Needed: the hub of a rotating brush that sweeps dirt from a room's edges into the path of a floor robot. It turns at 150 rpm about an upright axle, among hair and grit, and 60,000 are needed a year.

Heights are from the floor. The axle ends at 10.8 mm in a 5.5 mm square, 4.8 mm long, with a pilot hole for a 2.9 mm screw. The robot's underside is at 10 mm, with a 17.6 mm hole round the axle.

Three rubber arms, 5.8 wide and 4 mm high, sit at 120 degrees with their middles at 6.5 mm. Each starts 15 mm from the axis and has a socket 3.3 wide, 1.6 high and 6.3 mm deep. Bristles reach out to 88 mm.

The drive can give 0.1 N m, and one caught arm may take it all. Stay at least 4 mm off the floor.

A caught arm sets the strength. At 88 mm, 0.1 N m is 1.14 N, which bends the tang at the arm's root with 1.14 x 73 = 83 N mm. The tang is 3.2 x 1.5 mm, so the stress is 32 MPa. Tough PA6 takes that, and injection moulding forms the whole hub, parted at the middle of the tangs.

The tangs end 21 mm from the axis. Behind each is a stub of the arm's own width, so the rubber butts against a full face and the glued joint is flush.

The middle is a 2 mm disc with a rim turned down to 4.5 mm above the floor. Its top is at 9.4 mm and passes 0.6 mm under the robot. A 12 mm boss rises through the hole and holds a square socket of 5.58 mm, 4.6 mm deep.

One screw from below holds the hub on the axle. A collar round its head keeps hair from winding there. The price is that the owner needs a screwdriver to change the brush.

The part in CadQuery (millimetres):

```python
"""Side brush. The hard hub; it ends in three tangs, which carry the rubber arms."""

import cadquery as cq

WALL = 2.0
DRAFT = 0.6
BIG = dict(clear=3.2)  # thread-forming screws
GLUE_GAP = 0.1
GEAR_Z = (2.7, 11.3)
AXLE_SQUARE = 20.3
AXLE_FLATS = 5.5
SIDE_HEADING = -93.0
SIDE_ANGLE = 166.0
SIDE_Z = 42.4
SIDE_ARM_Z = 6.5
SIDE_ARM, SIDE_ROOT_R, TANG, TANG_R, SIDE_ARMS = (5.8, 4.0), 15.0, (3.2, 1.6), 21.0, (0, 120, 240)


def arms(width, high, reach):
    return (
        cq.Workplane("XY", origin=(0, 0, SIDE_ARM_Z))
        .polarArray((11.2 + reach) / 2, 0, 360, len(SIDE_ARMS))
        .rect(reach - 11.2, width)
        .extrude((high - GLUE_GAP) / 2, both=True)
    )


def square_socket(z0, z1, angle=0):
    """A square socket, true to size at its mouth z0, narrowing down to z1."""
    side = AXLE_FLATS + 0.08
    outline = cq.Sketch().rect(side, side).vertices().fillet(0.5)
    return (
        cq.Workplane(cq.Plane(origin=(0, 0, z0), xDir=(1, 0, 0), normal=(0, 0, -1)))
        .placeSketch(outline)
        .extrude(z0 - z1, taper=DRAFT)
        .rotate((0, 0, 0), (0, 0, 1), angle)
    )


seat = SIDE_Z - GEAR_Z[1] - AXLE_SQUARE
hub = (
    cq.Workplane("XZ")
    .polyline([
        (0, seat - WALL), (3.6, seat - WALL), (3.7, SIDE_ARM_Z - 2), (5.5, SIDE_ARM_Z - 2),
        (5.6, 7.4), (10.9, 7.4), (11, SIDE_ARM_Z - 2), (12.9, SIDE_ARM_Z - 2), (13, SIDE_ARM_Z),
        (12.4, 9.4), (6, 9.4), (5.9, seat + 4.6), (0, seat + 4.6),
    ])
    .close()
    .revolve(360, (0, 0, 0), (0, 1, 0))
)
screw_hole = cq.Workplane("XY", origin=(0, 0, seat - WALL)).circle(BIG["clear"] / 2).extrude(WALL)

brush = (
    hub
    .union(arms(*SIDE_ARM, SIDE_ROOT_R))
    .union(arms(*TANG, TANG_R))
    .cut(square_socket(seat + 4.6, seat, SIDE_ANGLE - SIDE_HEADING))
    .cut(screw_hole)
)

result = brush
```
